The upper arm of a small robot is a pair of these parts, one at each side of two servos, and 240 are needed a year. With the shoulder servo's axis as datum and the elbow servo's 46 mm below, each servo offers a 16 mm horn with a spigot (3.94 mm across, 1.2 high) and four M2 threads on a 12 mm circle at 45 degrees to the arm; the arm's covers reach in with a 3.8 mm peg 28 mm below the datum, and a cap glued on at the shoulder leaves a round recess of 18.4 mm and a way 12 mm wide. At stall the shoulder puts out 0.93 N m; the horns on its two sides sit on one shaft and turn together.

All the interfaces lie in one plane, so a flat piece of 1.5 mm 5052 sheet is enough, and laser cutting makes it without any tool of its own; only the two holes for the spigots are reamed afterwards. It is symmetrical through its thickness, so the same piece serves both sides of both arms.

Each end is an 18 mm disc with a 4 mm hole. The horn's spigot centres the link there, and the four M2 screws in 2.2 mm holes only clamp it. The spigot has just 0.06 mm of play, less than a laser's usual ±0.1 mm, so these two holes are cut at 3.7 mm and reamed to 4 mm before anodising. Between the discs the link narrows to 11 mm, which fits the cap's way with 0.5 mm a side, and the corners are rounded at 3 mm.

A 4 mm hole takes the covers' peg and makes the weakest section. If one side takes the whole 0.93 N m, the section modulus there is 1.5 x (11³ - 4³) / 66 = 29 mm³, and the stress 32 MPa. That leaves a wide margin in this alloy. Tumbling takes off the burrs, and black anodising hides the link in the joints.

The part in build123d (millimetres):

```python
"""Arm link."""

import math
from build123d import *

UPPER_ARM = 46
SHEET = 1.5
M2 = 2.2
HORN_PCD = 12
HORN_HOLES = [(HORN_PCD / 2 * math.cos(a), HORN_PCD / 2 * math.sin(a)) for a in (math.radians(45 + 90 * k) for k in range(4))]
LINK_R = 9
LINK_WAIST = 5.5
HORN_CENTRE = 4
ARM_SCREW_Z = -28
CUT = Mode.SUBTRACT
X, Y, Z = Vector(1, 0, 0), Vector(0, 1, 0), Vector(0, 0, 1)


def disc(d, u=0, v=0):
    return Pos(u, v) * Face(Wire.make_circle(d / 2))


def laid(sketch, axis, at):
    """The sketch, standing across an axis: (u, v) is (y, z) across X, (x, z) across Y and (x, y) across Z."""
    plane = Plane.YZ if axis == X else Plane.XZ if axis == Y else Plane.XY
    return Pos(axis * at) * (plane * sketch)


def posts(spots, d, axis, a, b, mode=Mode.ADD):
    extrude([laid(disc(d, *spot), axis, min(a, b)) for spot in spots], abs(b - a), dir=axis, mode=mode)


def holes(spots, d, axis, a, b):
    posts(spots, d, axis, a, b, CUT)


def horn_link(length, waist=LINK_WAIST):
    """A flat link between two horns, from the origin down v."""
    with BuildPart() as link:
        with BuildSketch():
            with Locations((0, -length / 2)):
                Rectangle(2 * waist, length)
            with Locations((0, 0), (0, -length)):
                Circle(LINK_R)
                Circle(HORN_CENTRE / 2, mode=CUT)
                with Locations(*HORN_HOLES):
                    Circle(M2 / 2, mode=CUT)
        extrude(amount=SHEET)
        fillet([e for e in link.edges().filter_by(Axis.Z) if abs(abs(e.center().X) - waist) < 0.01], 3)
    return link.part


with BuildPart() as link:
    add(horn_link(UPPER_ARM))
    holes([(0, ARM_SCREW_Z)], 4, Z, 0, SHEET)  # for the covers' pegs

result = link.part
```
